On top of the elbow shaft sits a brake disc, 300 × 5 mm, with an 80 mm bore and six M8 screws on a 100 mm circle. Connect it to the shaft. Heights are from the disc's underside. The shaft is 55 mm, with a 16 × 10 × 50 mm key centred at −28 that stands 4 mm out. A taper bearing's inner ring ends at −60, and a 75 mm locknut above the disc must set that bearing's preload through your part. A lip seal for a 75 mm shaft works from −49 to −39. A 20 mm thick stop ring, 77 mm bore and tapped for the same screws, goes under the disc, clear of the housing top at −38. The brake gives 210 N m, and the hardest end-stop blow averages 530 N m. Quantity: 40 yearly.

The part is keyed hub, bearing spacer and seal surface in one. It reaches from the bearing at −60 to the disc's top at +5, so the locknut presses on the hub and the hub on the bearing. The disc is not in that clamped stack.

Below, the outside is 75 mm, ground for the seal lip. A 120 mm flange, 14 mm thick, carries the disc. With the 20 mm stop ring under it, 4 mm remain above the housing. The six 9 mm holes let the disc's screws pull disc, flange and ring together. A 79.7 mm spigot centres the disc and is wider than the nut.

The key sees 530 / 0.0275 = 19.3 kN on 4 × 34 mm, or 142 MPa. I take C45, which leaves room for a blow's peak and grinds well. The hub is turned from bar, broached for the key and drilled.

The part in CadQuery (millimetres):

```python
"""Disc hub."""

import cadquery as cq

CLEAR = {5: 5.5, 6: 6.6, 8: 9, 10: 11, 12: 13.5, 20: 22, 24: 26}  # ISO 273 medium
LEAD_IN = 0.5
DISC_T = 5
ELBOW_BEARING = dict(bore=60, od=95, width=23, cup=17.5, rollers=26)
ELBOW_SEAL = dict(shaft=75, od=95, width=10)  # DIN 3760
ELBOW_NUT = dict(thread=55, od=75, high=13)  # M55 x 2
HOUSING_H = 270
BLOCK_SEAT = 45
KEY_W = 16
KEY_OUT = 4.3
ELBOW_DISC_Z = 308
ELBOW_DISC_T = DISC_T
DISC_HUB_D, DISC_HUB_T, DISC_SPIGOT, DISC_PCD, DISC_SCREWS = 120, 14, 80, 100, 6
CONE_Z = BLOCK_SEAT - ELBOW_BEARING["width"]
SHAFT_STEP = HOUSING_H - CONE_Z
DISC_HUB_LOW = SHAFT_STEP - ELBOW_DISC_Z

bore, land, spigot = ELBOW_NUT["thread"] / 2, ELBOW_SEAL["shaft"] / 2, DISC_SPIGOT / 2 - 0.15
keyway = cq.Workplane("XY").box(bore + KEY_OUT, KEY_W, -3 * DISC_HUB_LOW, centered=(False, True, True))
hub = (
    cq.Workplane("XZ")
    .polyline([
        (bore, DISC_HUB_LOW),
        (land, DISC_HUB_LOW),
        (land, -DISC_HUB_T),
        (DISC_HUB_D / 2, -DISC_HUB_T),
        (DISC_HUB_D / 2, 0),
        (spigot, 0),
        (spigot, ELBOW_DISC_T),
        (bore, ELBOW_DISC_T),
    ])
    .close()
    .revolve(360, (0, 0, 0), (0, 1, 0))
    .faces("<Z or >Z")
    .edges()
    .chamfer(LEAD_IN)
    .cut(keyway)
    .copyWorkplane(cq.Workplane("XY"))
    .polarArray(DISC_PCD / 2, 30, 360, DISC_SCREWS)
    .hole(CLEAR[8])
)

result = hub
```
